- Base plate of a 52 kg shelf-scanning robot: running gear below, battery, frame and camera mast above. 200 a year, indoors.
- Datum: the middle of the robot; x to the left, y to the rear, in mm.
- Bumper skirt, screwed on from below at x = ±218: inner face at x = ±252 and y = −303 and 241 on the centre lines. Switch strips on the plate's rim stand out 18 and need a gap of 1.
- Driven wheels, 150 × 32, at (±203, −182), axles 37 below the plate, rising 9.
- Suspension forks at (±168, −77): four M6 on 18 × 26 and two locating pins, ±(21, −14) from there. Spring rods at (±168, −234), M5.
- Casters at (±195, 176): four M6 on a 45 square.
- Mast foot: M8 at x = 94 and 126, y = ±72; pins at (96, ±20); 80 N m fore and aft.
- Battery, 8.8 kg, at (−75, 35): M5 on 36 × 308.
- Frame posts, M6, at (±150, −128) and (±200, 122).
- On top, M4: front lidar on 106 × 44 at (0, −228); motor driver at (−112, −228) and safety relay at (112, −228), each on 84 × 60; rear lidars' stands at (±159, 178) and (±159, 194); the skirt's rubber mounts at (±203, ±85).
- Charging block: M5 from below at (±48, 211). Motor cables: 24 mm holes at (±118, −140).

Everything on the robot is located from this plate, so I want one flat piece with all its holes, not a welded frame. It is laser-cut from 6.35 mm 6061-T6; threads and pin holes are made in a jig. At that thickness an M6 thread is one diameter deep, so casters and forks screw straight in.

The strips and their gap set the rim 19 mm inside the skirt's inner face, which gives 466 × 506 mm. The front corners are cut away from x = 185 outward, 2 mm clear of the tyres.

The mast's 80 N m over bolts 144 mm apart is 560 N for a pair, or 280 N a bolt. One of its pins has a 6 mm hole. The other has a 4 mm hole for the shank of a diamond pin, so that their pitch needn't be exact.

A 90 × 70 mm opening at (100, 140) lets air in. Two more, 110 × 90 mm, lie under the battery; its tray covers them, so they only save weight. Eight 11 mm holes near the sides let a driver reach the skirt's screws from below.

The model, in CadQuery:

```python
"""Deck."""

import math
import cadquery as cq

WALL = 3
CORNER = 32
BOND = 0.15
FRONT, REAR = -301, 239
FLANK_LOW = 250
BOW_REACH = 300
END_BOW = 28
SEAM_DRAFT, DRAFTED_BOW = 1.3, 9  # the skirt's front and rear halves meet in a seam at y = 0 and fall back from there, to leave their tools
SKIRT_LEAD = 5  # the skirt stands so far out from the body above it, and meets an obstacle first
SKIRT_HALF = FLANK_LOW + SKIRT_LEAD
PLATE = 6.35
CLEAR = {5: 5.5, 6: 6.6, 8: 9}
DOWEL = 6
DIAMOND_SHANK = 4
WHEEL_D = 150
AXLE_Y = -182
ARM_X = 153
ARM_THICK = 30
ARM_LONG = 105
FORK_BOLTS = (18, 26)
FORK_DOWEL = (21, -14)
SPRING_AHEAD = 52
CASTER_BOLTS = 45
CASTER_X, CASTER_Y = 195, 176
POST_AT = [(150, -128), (200, 122)]  # front and rear
STRAP_HOLE = 18
SKIRT_LUG_HOLE = 32
SKIRT_LUG_Y = (22, 76)
MOUNT_AT = (203, 85)
SKIRT_ACCESS = 11
CONTACT_STRIP = (14, 18)
STRIP_GAP = 1
DECK_INSET = WALL + STRIP_GAP + CONTACT_STRIP[1]  # from the skirt's outside
MOTOR_WAYS = [(118, -140), (-118, -140)]
MOTOR_WAY_HOLE = 24
BATTERY, BATTERY_AT, BATTERY_PLAY = (170, 270, 138), (-75, 35), 1  # size, place, and play at each end
HOLD_DOWN_BOLTS = (204, 36)
LIDAR_AT = (0, -228)
TAIL_LIDAR_AT = (200, 186)
TAIL_STAND_REACH = 24
TAIL_STAND_HOLES = [(-17, -8), (-17, 8)]
DRIVER_AT = (-112, -228)
DRIVER_BOLTS = (84, 60)
RELAY_AT = (112, -228)
RELAY_BOLTS = (84, 60)
DOCK_Y = 211
DOCK_BOLTS = 48
FOOT_BOLTS = [(x, y) for x in (94, 126) for y in (-72, 72)]
FOOT_DOWELS = [(96, -20), (96, 20)]


def tan(degrees):
    return math.tan(math.radians(degrees))


def bow(size, u):
    return size * (u / BOW_REACH) ** 2


def ridge(way, y):
    """How far the side of a front or rear half has fallen back from the seam."""
    return way * y * tan(SEAM_DRAFT) + bow(DRAFTED_BOW, y)


def skirt_y(way, x):
    """The front (way -1) or the rear (way 1)."""
    return (FRONT if way < 0 else REAR) + way * (SKIRT_LEAD - bow(END_BOW, x))


def skirt_x(way, y):
    return SKIRT_HALF - ridge(way, y)


def skirt_hole(side, way, y):
    """The hole of a skirt lug, square to the skirt's side at y."""
    slope = way * tan(SEAM_DRAFT) + 2 * DRAFTED_BOW * y / BOW_REACH ** 2
    inset = (WALL + BOND + SKIRT_LUG_HOLE) / math.hypot(1, slope)
    return side * (skirt_x(way, y) - inset), y - slope * inset


def corners(centre, pattern):
    return [(centre[0] + i * pattern[0] / 2, centre[1] + j * pattern[1] / 2) for i in (-1, 1) for j in (-1, 1)]


SIDES = (1, -1)
ARM_MIDDLE = ARM_X + ARM_THICK / 2
PIVOT_Y = AXLE_Y + ARM_LONG
FORK_AT = [(side * ARM_MIDDLE, PIVOT_Y) for side in SIDES]
SPRING_AT = [(side * ARM_MIDDLE, AXLE_Y - SPRING_AHEAD) for side in SIDES]
CASTER_AT = [(side * CASTER_X, CASTER_Y) for side in SIDES]
FORK_HOLES = [p for centre in FORK_AT for p in corners(centre, FORK_BOLTS)]
FORK_DOWELS, FORK_DIAMONDS = ([(x + way * FORK_DOWEL[0], y + way * FORK_DOWEL[1]) for x, y in FORK_AT] for way in (1, -1))
CASTER_HOLES = [p for centre in CASTER_AT for p in corners(centre, (CASTER_BOLTS, CASTER_BOLTS))]
POSTS = [(side * x, y) for side in SIDES for x, y in POST_AT]
SKIRT_MOUNTS = [(side * MOUNT_AT[0], way * MOUNT_AT[1]) for side in SIDES for way in (-1, 1)]
SKIRT_HOLES = [skirt_hole(side, way, way * y) for way in (-1, 1) for side in SIDES for y in SKIRT_LUG_Y]
BATTERY_END = BATTERY[1] / 2 + BATTERY_PLAY
TRAY_BOLTS = (HOLD_DOWN_BOLTS[1], 2 * (BATTERY_END + STRAP_HOLE))
LIDAR_FEET = (106, 44)
TAIL_FEET = [(side * (TAIL_LIDAR_AT[0] - TAIL_STAND_REACH + x), TAIL_LIDAR_AT[1] + y) for side in SIDES for x, y in TAIL_STAND_HOLES]
DOCK_HOLES = [(side * DOCK_BOLTS, DOCK_Y) for side in SIDES]


def skirt_plan(inset):
    """The skirt's outline at the deck, drawn in by inset."""
    flanks = []
    for way in (-1, 1):
        x = SKIRT_HALF
        for _ in range(4):
            y = skirt_y(way, x)
            x = skirt_x(way, y)
        flanks += [(skirt_x(way, y / 2), y / 2), (x, y)][::way]
    right = [*flanks[:2], (SKIRT_HALF, 0), *flanks[2:]]

    # anticlockwise: corner, middle of a side, corner and so on
    ring = [*right, (0, skirt_y(1, 0)), *[(-x, y) for x, y in right[::-1]], (0, skirt_y(-1, 0)), right[0]]
    ring = [cq.Vector(x, y, 0) for x, y in ring]
    sides = [cq.Edge.makeThreePointArc(*ring[k:k + 3]) for k in range(0, len(ring) - 1, 2)]

    def inward(side, t):
        return cq.Vector(0, 0, 1).cross(side.tangentAt(t))

    tips = []
    for last, side in zip(sides[-1:] + sides[:-1], sides):
        a, b = inward(last, 1), inward(side, 0)
        tips.append(side.positionAt(0) + (a + b) * (inset / (1 + a.dot(b))))

    outline = cq.Sketch()
    for side, start, end in zip(sides, tips, tips[1:] + tips[:1]):
        middle = side.positionAt(0.5) + inward(side, 0.5) * inset
        outline = outline.arc(start, middle, end)
    # the wheel openings take the front corners away
    return outline.assemble().vertices(">Y").fillet(CORNER - inset).reset()


HOLES = [
    (4, corners(LIDAR_AT, LIDAR_FEET) + corners(DRIVER_AT, DRIVER_BOLTS) + corners(RELAY_AT, RELAY_BOLTS) + SKIRT_MOUNTS + TAIL_FEET),
    (5, corners(BATTERY_AT, TRAY_BOLTS)),
    (6, CASTER_HOLES + FORK_HOLES),
    (DOWEL, FOOT_DOWELS[:1] + FORK_DOWELS),
    (DIAMOND_SHANK, FOOT_DOWELS[1:] + FORK_DIAMONDS),
    (SKIRT_ACCESS, SKIRT_HOLES),
    (CLEAR[5], DOCK_HOLES + SPRING_AT),
    (CLEAR[6], POSTS),
    (CLEAR[8], FOOT_BOLTS),
    (MOTOR_WAY_HOLE, MOTOR_WAYS),
]

wheel_openings = (
    cq.Workplane("XY")
    .pushPoints([(side * 300, -400) for side in SIDES])
    .rect(2 * (300 - (ARM_X + ARM_THICK + 2)), 2 * (AXLE_Y + WHEEL_D / 2 + 400))
    .extrude(PLATE)
    .edges("|Z")
    .fillet(10)
)
battery_windows = (
    cq.Workplane("XY")
    .pushPoints([(BATTERY_AT[0], BATTERY_AT[1] + way * 62) for way in (-1, 1)])
    .rect(110, 90)
    .extrude(PLATE)
    .edges("|Z")
    .fillet(15)
)
air_inlet = cq.Workplane("XY").center(100, 140).rect(90, 70).extrude(PLATE).edges("|Z").fillet(15)

deck = (
    cq.Workplane("XY")
    .placeSketch(skirt_plan(DECK_INSET))
    .extrude(PLATE)
    .cut(wheel_openings)
    .cut(battery_windows)
    .cut(air_inlet)
)
for d, points in HOLES:
    deck = deck.cut(cq.Workplane("XY").pushPoints(points).circle(d / 2).extrude(PLATE))

result = deck
```
